Please design the overhead plate of a bench press, 500 a year. It holds the air cylinder in front of a column. The datum is the rod axis at the plate's underside, x forward.

The cylinder stands on top: a 75 mm square cap, a 39.9 boss 16 high, and four M8 screws from below on a 56 square. It pulls up with 2,493 N. The column is 84 wide and reaches from x -50 to -103. Its M6 threads are at x -57.5 and -95.5, y ±35.5, and at x -56.5, y ±22.5; two 6 mm dowels stand 8 up at x -86, y ±35.5. A push-button at x -83 has an M16 thread only 15 long and a nut 18 across flats. An air bracket needs two M4 in the side at y -42, x -75.5 and -65.5, 12 up; a cover needs two behind, y ±26, 15 up.

The plate is a cantilever. At the front row of column screws the moment is 2,493 × 57 = 142 N m, and four counterbored holes weaken the section just there. At 21 thick and 84 wide about 3,400 mm³ of section modulus remains, which gives 42 MPa. S235 yields at 225 in this thickness, so I need nothing stronger. The plate ends at x 39, just past the cylinder's cap.

A 40 bore centres the boss. The M8 heads are sunk from below, the M6 heads from above. The button's thread is too short for 21 of steel, so a 28 recess from below leaves a panel of 7 and room for a socket on the nut. The dowel holes are reamed to 6.02, an easy fit, because the pins stay in the column.

The cylinder must stand square to the column. The underside, the dowel holes and the bore are therefore milled in one holding. The cylinder's cap seats on the top, so the plate is then turned over onto its finished underside and the top is milled parallel to it. Chrome finishes it, with the dowel holes plugged: 0.01 of plating on their walls would take 0.02 off the diameter, and the pins have 0.016 of play at most.

The model, in CadQuery:

```python
"""Head plate."""

import math
import cadquery as cq

PITCH = {3: 0.5, 4: 0.7, 5: 0.8, 6: 1, 8: 1.25}  # ISO 261 coarse
CLEAR = {3: 3.4, 4: 4.5, 5: 5.5, 6: 6.6, 8: 9}  # ISO 273 medium
COUNTERBORE = {4: (7.5, 4.4), 5: (9.5, 5.5), 6: (10.5, 6.5), 8: (14, 9)}  # diameter, depth
DOWEL_DEPTH = 9
DOWEL_SLIP = 6.02
DRILL_POINT, TAP_RUN_OUT, REAM_STOCK, REAM_RUN_OUT = 118, 3, 0.2, 1  # degrees; pitches drilled past a thread; mm under and past a reamed hole
BASE_T = 16
COLUMN_FRONT, COLUMN_DEPTH, COLUMN_W, COLUMN_H, PLATE_T = -50, 53, 84, 130, 13
COLUMN_REAR, COLUMN_INSIDE = COLUMN_FRONT - COLUMN_DEPTH, COLUMN_FRONT - PLATE_T
SIDE_X, SIDE_Y, FRONT_X = COLUMN_FRONT - COLUMN_DEPTH / 2, (COLUMN_W - PLATE_T) / 2, COLUMN_FRONT - PLATE_T / 2
SIDE_SCREW_X = 19
FRONT_SCREW_Y = 22.5
DOWEL_X = (0, -9.5)  # from the middle of the column's depth, at its foot and at its top; this plate takes the second
COLUMN_SCREWS = [(SIDE_X + i * SIDE_SCREW_X, j * SIDE_Y) for i in (-1, 1) for j in (-1, 1)] + [(FRONT_X, j * FRONT_SCREW_Y) for j in (-1, 1)]
HEAD_DOWELS = [(SIDE_X + DOWEL_X[1], j * SIDE_Y) for j in (-1, 1)]
HEAD_FRONT, HEAD_T, HEAD_CHAMFER, HEAD_BORE = 39, 21, 0.8, 40
HEAD_Z = BASE_T + COLUMN_H
SMALL_TAP = 9  # depth of the cover's threads; those of the air bracket are 1 deeper
COVER_SCREW_Z = (46, 161)
COVER_SCREWS = [(j * y, z) for y, z in zip((SIDE_Y, 26), COVER_SCREW_Z) for j in (-1, 1)]
TIE_PITCH = 56
TIES = [(i * TIE_PITCH / 2, j * TIE_PITCH / 2) for i in (-1, 1) for j in (-1, 1)]
BRACKET_BOLTS = [(-75.5, 158), (-65.5, 158)]  # x, z
POWER_X = (COLUMN_REAR + COLUMN_INSIDE) / 2
POWER_HOLE = 16.25
POWER_PANEL, POWER_RECESS_D = 7, 28  # metal left under the head; room for the nut and its socket


def blind_hole(places, d, depth, pilot=None, run_out=0):
    """Holes of d that end in the drill's point, or in that of a deeper pilot hole."""
    end = -depth - run_out
    point = (pilot or d) / 2 / math.tan(math.radians(DRILL_POINT / 2))
    step = [(pilot / 2, -depth), (pilot / 2, end)] if pilot else []
    section = [(0, 0), (d / 2, 0), (d / 2, -depth), *step, (0, end - point)]
    tool = cq.Workplane("XZ").polyline(section).close().revolve(360, (0, 0), (0, 1)).val()
    return places.eachpoint(lambda place: tool.moved(place), True)


def tap(places, d, depth):
    return blind_hole(places, d, depth, d - PITCH[d], TAP_RUN_OUT * PITCH[d])


def ream_for_dowel(places, d, depth=DOWEL_DEPTH):
    return blind_hole(places, d, depth, round(d) - REAM_STOCK, REAM_RUN_OUT)


top = cq.Workplane("XY", origin=(0, 0, HEAD_T))
bottom = cq.Workplane("YX")  # faces down; its points are (y, x)
side = cq.Workplane("XZ", origin=(0, -COLUMN_W / 2, 0))
rear = cq.Workplane("ZY", origin=(COLUMN_REAR, 0, 0))  # its points are (z, y)

head = (
    cq.Workplane("XY", origin=((COLUMN_REAR + HEAD_FRONT) / 2, 0, 0))
    .box(HEAD_FRONT - COLUMN_REAR, COLUMN_W, HEAD_T, centered=(True, True, False))
    .edges("|Z")
    .chamfer(HEAD_CHAMFER)
)
head = head.copyWorkplane(top).pushPoints([(0, 0)]).hole(HEAD_BORE)  # centres the cylinder's boss
head = head.faces("|Z").edges().chamfer(HEAD_CHAMFER)
head = head.copyWorkplane(top).pushPoints([(POWER_X, 0)]).hole(POWER_HOLE)
head = head.copyWorkplane(bottom).pushPoints([(0, POWER_X)]).hole(POWER_RECESS_D, HEAD_T - POWER_PANEL)
head = head.copyWorkplane(bottom).pushPoints([(y, x) for x, y in TIES]).cboreHole(CLEAR[8], *COUNTERBORE[8])
head = head.copyWorkplane(top).pushPoints(COLUMN_SCREWS).cboreHole(CLEAR[6], *COUNTERBORE[6])
head = head.cut(ream_for_dowel(bottom.pushPoints([(y, x) for x, y in HEAD_DOWELS]), DOWEL_SLIP))
head = head.cut(tap(side.pushPoints([(x, z - HEAD_Z) for x, z in BRACKET_BOLTS]), 4, SMALL_TAP + 1))
head = head.cut(tap(rear.pushPoints([(z - HEAD_Z, y) for y, z in COVER_SCREWS if z > HEAD_Z]), 4, SMALL_TAP))

result = head
```
